Thin skins of 0.9 mm form a drone's two mirrored tail panels, and each panel needs a filling that keeps them from buckling under about 50 N of air load; that makes 200 a year. A panel is 471 mm long and swept by 14°, with a symmetric section of 272 mm chord, 30 mm thick at a third of it; the end fittings reach 12 mm in, a joining tape inside the nose reaches 6 mm back, and a 14 mm spar tube runs at mid-thickness, 62 mm behind the nose. Square to the trailing edge, the control surface's hinge lies 66 mm ahead of it and the hinge's end ribs reach 36 mm further; a servo frame, 78 mm along the span and 70 mm deep, is centred 64 mm ahead of the hinge near mid-span, and its 3.6 mm lead comes from the root, all at -20 to 55 °C.

Foam supports a skin for very little weight, so I rout the core from a slab of rigid closed-cell foam in two set-ups. It follows the skins with 0.15 mm for an elastic bond, and is 446 mm long to clear both end fittings.

The rear edge stops 40 mm ahead of the hinge, just clear of the end ribs, with a bay 80 mm wide for the servo frame. The spar lies in a 14.3 mm channel that is open on one face, so the cutter reaches it. The lead's way is 12 mm wide and open on the opposite face; it runs 4 mm past mid-thickness.

That depth and the symmetric section let the same piece, turned over, fill the mirrored panel. Eight windows go right through, with 7 mm webs between them and 6.5 mm corner radii.

The part in CadQuery (millimetres):

```python
"""Tail core. z = 0 is mid-thickness; the origin lies on the line of the nose, 30 mm beyond the panel's root end."""

import math
import cadquery as cq

BOND = 0.1
EDGE = 0.9                    # half the thickness of a trailing edge
TAIL_WALL = 0.9
BOOM_X = 547
TAIL_SLOPE = 35.5
TAIL_SWEEP = 14
TAIL_CHORD, TAIL_CROWN, APEX_R = 272, 15, 240
TAIL_IN = 30                  # from the origin to where the panel starts
TAIL_OUT = BOOM_X / math.cos(math.radians(TAIL_SLOPE)) - APEX_R * math.tan(math.radians(TAIL_SLOPE))
PLUG = 12
CORE_CHORD, CORE_NOSE, CORE_GAP, CORE_R = 0.92, 7, 0.15, 6.5      # foam cores: share of the chord, start behind the nose, glue line, inside corners
CORE_WAY, CORE_NOTCH, CORE_WINDOW = (12, 4), 40, 7      # cable way: width, and room over the lead; room ahead of a hinge, and round a servo's cover
CORE_BAY, CORE_RIB = 130, 7      # lightening pockets: pitch, and the webs round them
CORE_BAY_NOSE = 12
TAIL_CORE_XS = (PLUG + 0.5 - TAIL_OUT, -TAIL_IN - PLUG - 0.5)
TAIL_SPAR, TAIL_SPAR_Y = 14, 62
FLAP_LENGTH = 429
FLAP_CHORD = 66
FLAP_CAP = 1.5
FLAP_GAP = 1.1
NOTCH = FLAP_LENGTH + 2 * (FLAP_CAP + FLAP_GAP)
RUDDER_X = -268
LINK = 72
SERVO, SERVO_AXIS_Y = (30, 36, 15), -8
COVER = (66, 58)


def lead(x):
    """The y of the nose at x."""
    return -x * math.tan(math.radians(TAIL_SWEEP))


def steps(a, b, count):
    return [a + (b - a) * k / count for k in range(count + 1)]


def crowded(count, last=1.0):
    """Shares from 0 to last that lie closest at the start, and closer again at the end."""
    return [last * ((1 - math.cos(t)) / (1 - math.cos(2.6))) for t in steps(0, 2.6, count)[:-1]] + [last]


def hump(s, crest=1 / 3):
    """One side of an aerofoil: 0 at the nose (s = 0) and tail (s = 1), 1 at the crest."""
    return math.sqrt(s / crest) * (1 - s) / (1 - crest)


def spot(x, s, side):
    """The point of the upper (side 1) or lower (-1) skin at the share s of the chord."""
    return cq.Vector(x, lead(x) + s * TAIL_CHORD, side * (TAIL_CROWN * hump(s) + EDGE * s))


def normal(x, s, side):
    s = min(max(s, 2e-4), 0.995)
    span = spot(x + 0.5, s, side) - spot(x - 0.5, s, side)
    chord = spot(x, s + 1e-4, side) - spot(x, s - 1e-4, side)
    return span.cross(chord).normalized() * side


def under(x, y, side, depth):
    """The point at x, y that lies depth under the skin."""
    out = cq.Vector(0, 0, side)
    for _ in range(5):
        u = x + out.x * depth
        s = min(max((y + out.y * depth - lead(u)) / TAIL_CHORD, 0), 1)
        out = normal(u, s, side)
    return cq.Vector(x, y, (spot(u, s, side) - out * depth).z)


def hinge_place(x):
    """The middle of a control surface's hinge: X along it, Y toward the trailing edge."""
    sweep = math.radians(TAIL_SWEEP)
    way = cq.Vector(math.cos(sweep), -math.sin(sweep), 0)
    aft = cq.Vector(-way.y, way.x, 0)
    u = x + FLAP_CHORD * aft.x
    tail = cq.Vector(u, lead(u) + TAIL_CHORD, 0)
    return cq.Plane(tail - aft * FLAP_CHORD, way, (0, 0, 1))


def cover_place(hinge):
    """The seat of a servo cover in the lower skin, a pushrod's length ahead of the hinge."""
    ahead = LINK + SERVO_AXIS_Y
    for _ in range(3):
        ends = [hinge.toWorldCoords((0, -ahead + d, 0)) for d in (-COVER[1] / 2 - 6, COVER[1] / 2 + 6)]
        a, b = [under(p.x, p.y, -1, TAIL_WALL + BOND) for p in ends]
        place = cq.Plane((a + b) * 0.5, hinge.xDir, hinge.xDir.cross(b - a))
        ahead += LINK - (place.toWorldCoords((0, SERVO_AXIS_Y, SERVO[2] / 2)) - hinge.origin).Length
    return place


def on_line(ends, x):
    return ends[0] + (ends[1] - ends[0]) * ((x - ends[0].x) / (ends[1].x - ends[0].x))


HINGE = hinge_place(RUDDER_X)
COVER_Y = HINGE.toLocalCoords(cover_place(HINGE).origin).y      # from the hinge
HINGE_L = round(NOTCH) + 10

NOSE_LINE = [cq.Vector(x, lead(x), 0) for x in (-TAIL_OUT, -TAIL_IN)]
TAIL_SPAR_LINE = [p + cq.Vector(0, TAIL_SPAR_Y, 0) for p in NOSE_LINE]
NOTCH_LINE = [HINGE.toWorldCoords((x, -CORE_NOTCH, 0)) for x in (-NOTCH, NOTCH)]
SERVO_WAY = [cq.Vector(0, 99, 0), HINGE.toWorldCoords((COVER[0] / 2, COVER_Y + 10, 0))]


def core_section(x):
    """A closed aerofoil, a glue line under the skin."""
    depth, sides = TAIL_WALL + CORE_GAP, []
    for side in (1, -1):
        points = []
        for s in crowded(16, CORE_CHORD + 0.02):
            point = spot(x, s, side)
            if s == 0:
                inward = cq.Vector(0, 1, 0)
            else:
                inward = (point - spot(x, s - 1e-5, side)).cross(cq.Vector(side, 0, 0)).normalized()
            point = point + inward * depth
            points.append((point.y, point.z))
        sides.append(points)
    points = sides[0][::-1] + sides[1][1:]
    return cq.Workplane("YZ", origin=(x, 0, 0)).spline(points, parameters=list(range(len(points)))).close().val()


def pockets(x0, x1, front, back):
    """The corners of a row of pockets between two edges, each a line and its half width."""
    ends, row = steps(x0 + CORE_RIB / 2, x1 - CORE_RIB / 2, math.ceil((x1 - x0) / CORE_BAY)), []
    for a, b in zip(ends, ends[1:]):
        xs = a + CORE_RIB / 2, b - CORE_RIB / 2
        row.append([(x, on_line(line, x).y + way * (half + CORE_RIB)) for (line, half), way in ((front, 1), (back, -1)) for x in xs[::way]])
    return row


def prism(plane, corners):
    """An upright block through the whole thickness."""
    return cq.Workplane(plane).workplane(offset=-50).polyline(corners).close().extrude(100)


TAIL_FRONT = (NOSE_LINE, CORE_BAY_NOSE)
TAIL_SPAR_BED = (TAIL_SPAR_LINE, TAIL_SPAR / 2)
TAIL_LEAD = (SERVO_WAY, CORE_WAY[0] / 2)
SERVO_BAY = COVER[0] / 2 + CORE_WINDOW + 2 * CORE_RIB
TAIL_POCKETS = (pockets(*TAIL_CORE_XS, TAIL_FRONT, TAIL_SPAR_BED)
                + pockets(TAIL_CORE_XS[0], RUDDER_X - SERVO_BAY - 2 * CORE_RIB, TAIL_SPAR_BED, (NOTCH_LINE, 0))
                + pockets(RUDDER_X + SERVO_BAY - 2 * CORE_RIB, TAIL_CORE_XS[1], TAIL_SPAR_BED, TAIL_LEAD))


def foam_core():      # the foam is the rigid, closed-cell kind
    """Bonded to both skins, it keeps them from buckling. The spar lies in a channel that is open on one face."""
    x0, x1 = TAIL_CORE_XS
    foam = cq.Workplane(obj=cq.Solid.makeLoft([core_section(x0 - 1), core_section(x1 + 1)], True))

    # A core from above, notched for the control surface, its false spar, its riblets and its servo
    outline = [(x, lead(x) + CORE_NOSE + 0.3) for x in (x0, x1)] + [(x, lead(x) + CORE_CHORD * TAIL_CHORD) for x in (x1, x0)]
    foam = foam.intersect(prism(cq.Plane.XY(), outline))
    half, front = COVER[0] / 2 + CORE_WINDOW, COVER_Y - COVER[1] / 2 - CORE_WINDOW
    corners = [(half, front), (half, -CORE_NOTCH), (HINGE_L, -CORE_NOTCH), (HINGE_L, 2 * FLAP_CHORD)]
    corners += [(-x, y) for x, y in corners[::-1]]
    foam = foam.cut(prism(HINGE, corners).edges("|Z").fillet(CORE_R))

    # The spar's channel
    d = TAIL_SPAR + 2 * CORE_GAP
    start, end = on_line(TAIL_SPAR_LINE, x0 - 20), on_line(TAIL_SPAR_LINE, x1 + 20)
    run = end - start
    foam = foam.cut(
        cq.Workplane(cq.Plane(start, cq.Vector(0, 0, 1).cross(run), run))
        .center(0, d).slot2D(3 * d, d, 90).extrude(run.Length)
    )

    # The cable way
    start, end = SERVO_WAY
    run = end - start
    middle = (start + end) * 0.5 + cq.Vector(0, 0, CORE_WAY[1])
    foam = foam.cut(
        cq.Workplane(cq.Plane(middle, run, (0, 0, 1)))
        .slot2D(run.Length + 3 * CORE_WAY[0], CORE_WAY[0]).extrude(-50)
    )

    for corners in TAIL_POCKETS:
        foam = foam.cut(prism(cq.Plane.XY(), corners).edges("|Z").fillet(CORE_R))
    return foam


result = foam_core()
```
